The cat stands on this floor, and clumps stick to it. When the globe is upside down, they must let go.

- Holds 4.5 kg of litter at 0.85 kg/L and bears a cat of 8.2 kg.
- Datum: globe axis and mid-plane, y back, z up.
- Globe inside: radius 226 at mid-length; on each side an arc of radius 189.5 centred 35 from the axis and 55 from the mid-plane; end walls at y = -192.5 and 160.5.
- A ledge on the globe's wall presses on the rim from above. It is at z = -132.6 where the globe's two shells meet, at y = 5, and falls from there by 0.5 degrees to the front and to the back.
- A frame inside, from z = -137 down to -150, leaves 1.3 mm to the globe's wall, and with its draft up to 1.5 mm to the end walls.
- A steel washer, 92 outside, 33 bore, 6 thick, 275 g, is carried at the lowest point with its underside at z = -219. It goes in from below without glue.
- Urine, claws, washing; 30,000 a year.

A stiff floor would keep its clumps, so this one is soft: TPE, injection moulded as a bowl 1.6 mm thick that lies against the globe. Upside down, the washer pulls with 0.275 x 9.81 = 2.7 N, which should draw the middle away from the wall. For that, air has to get in behind the liner, and bead and frame shut that space. With a closed wall, 2.7 N over the pocket, 94 mm across, lowers the pressure by 0.4 kPa, or 0.4% of the atmosphere, so the trapped air hardly swells and the liner stays on the wall. The designer of the globe's front shell is therefore asked for a notch under the washer, where the pocket is open below: 12 mm wide at x = 0, from the shell's edge at y = 5 to y = -15. The rear shell laps it as far as y = 0, which leaves 12 x 15 mm open. A round hole would need a slide in that shell's mould; a notch that is open to the edge doesn't. If claws pierce the liner, urine can drip out there into the drawer. Whether every clump peels off has to be tested.

The rim has a bead 3.6 mm thick and 5 mm high where the shells meet; as the rim slopes with the ledge, 3.3 mm are left at the front. The ledge squeezes it by 0.6 mm, and the frame pinches the sheet below by 0.3 mm, on the end walls by 0.1 to 0.2 mm. The bead can't slip past the frame, so the liner stays in when it hangs.

The washer sits in a pocket 0.6 mm too small for it, behind a lip whose opening is 85 mm. Lip and bead are undercuts, but TPE stretches enough to strip off the mould without slides. To its rim the bowl holds about 6.7 L, against the 5.3 L of litter.

The model, in CadQuery:

```python
"""Liner."""

from math import asin, cos, degrees, radians, sin, tan
import cadquery as cq

WALL = 3.5
DRAFT = 0.6
GLOBE_R, SEAM_SLOPE = 229.5, 1.5
SHOULDER_R, SHOULDER_CENTRE = 193, (35, 55)
FACE_Y, FACE_R, FACE_SLOPE, FACE_FILLET = -196, 153, 3, 10
BACK_Y, BACK_FILLET = 164, 10
LAP = 5
LINER_Z = -132
LINER_WALL = 1.6
LINER_BEAD = (3.6, 5)
FRAME_Z = LINER_Z - LINER_BEAD[1]
FENCE_DRAFT = 0.5
WEIGHT_D = 92
WEIGHT_T = 6
WEIGHT_Z = -219


def peg(d, length, flare, z):
    """A pin that points down from z and widens by its flare."""
    return cq.Workplane(obj=cq.Solid.makeCone(
        d / 2, d / 2 + length * tan(radians(flare)), length, cq.Vector(0, 0, z), cq.Vector(0, 0, -1)
    ))


def shoulder(angle, side, grow):
    r = SHOULDER_R + grow
    return SHOULDER_CENTRE[0] + r * cos(radians(angle)), side * (SHOULDER_CENTRE[1] + r * sin(radians(angle)))


def section(grow=0.0):
    """The globe's outline (r, y) from the front to the back, grown by grow."""
    front, back = grow - FACE_Y, BACK_Y + grow
    front_end, back_end = (
        degrees(asin((y - SHOULDER_CENTRE[1]) / (SHOULDER_R + grow))) for y in (front - FACE_SLOPE, back)
    )
    front_corner, back_corner = shoulder(front_end, -1, grow), shoulder(back_end, 1, grow)
    wire = (
        cq.Workplane("XY")
        .moveTo(0, -front)
        .lineTo(FACE_R, -front)
        .lineTo(*front_corner)
        .threePointArc(shoulder(20, -1, grow), shoulder(SEAM_SLOPE, -1, grow))
        .lineTo(GLOBE_R + grow, 0)
        .lineTo(*shoulder(SEAM_SLOPE, 1, grow))
        .threePointArc(shoulder(20, 1, grow), back_corner)
        .lineTo(0, back)
        .close()
        .val()
    )
    return (
        cq.Sketch()
        .face(wire)
        .vertices(cq.selectors.NearestToPointSelector((*front_corner, 0)))
        .fillet(max(FACE_FILLET + grow, 1))
        .reset()
        .vertices(cq.selectors.NearestToPointSelector((*back_corner, 0)))
        .fillet(max(BACK_FILLET + grow, 1))
        .reset()
    )


def barrel(grow=0.0):
    return cq.Workplane("XY").placeSketch(section(grow)).revolve(360, (0, 0, 0), (0, 1, 0))


def under(z):
    """All below a face that stands at z where the shells meet, and leans down into each by its draft."""
    lean = z - 300 * tan(radians(FENCE_DRAFT))
    return (
        cq.Workplane("YZ")
        .polyline([(LAP, z), (LAP + 300, lean), (LAP + 300, -400), (LAP - 300, -400), (LAP - 300, lean)])
        .close()
        .extrude(300, both=True)
    )


def liner_barrel(depth):
    """The inside of the globe, less depth; from the liner's rim down its end walls have draft."""
    front, back = FACE_Y + WALL + depth, BACK_Y - WALL - depth
    z, lean = LINER_Z + 1, tan(radians(DRAFT))
    room = (
        cq.Workplane("YZ")
        .polyline([
            (front - 20 * lean, z + 20),
            (back + 20 * lean, z + 20),
            (back - 100 * lean, z - 100),
            (front + 100 * lean, z - 100),
        ])
        .close()
        .extrude(300, both=True)
    )
    return barrel(-WALL - depth).intersect(room)


liner = liner_barrel(0.02).cut(liner_barrel(LINER_WALL))

# the bead along its edge
bead = (
    liner_barrel(1)
    .cut(liner_barrel(LINER_BEAD[0]))
    .intersect(cq.Workplane("XY", origin=(0, 0, FRAME_Z)).rect(600, 600).extrude(20))
)
liner = liner.union(bead).intersect(under(LINER_Z))

# the pocket of the weight, with a lip that keeps it in
pocket = peg(WEIGHT_D + 2, 16, 15, WEIGHT_Z + WEIGHT_T + LINER_WALL).intersect(liner_barrel(1))
weight = cq.Workplane("XY", origin=(0, 0, WEIGHT_Z)).circle((WEIGHT_D - 0.6) / 2).extrude(WEIGHT_T)
liner = liner.union(pocket).cut(weight).cut(peg(WEIGHT_D - 7, 8, 25, WEIGHT_Z))

result = liner
```
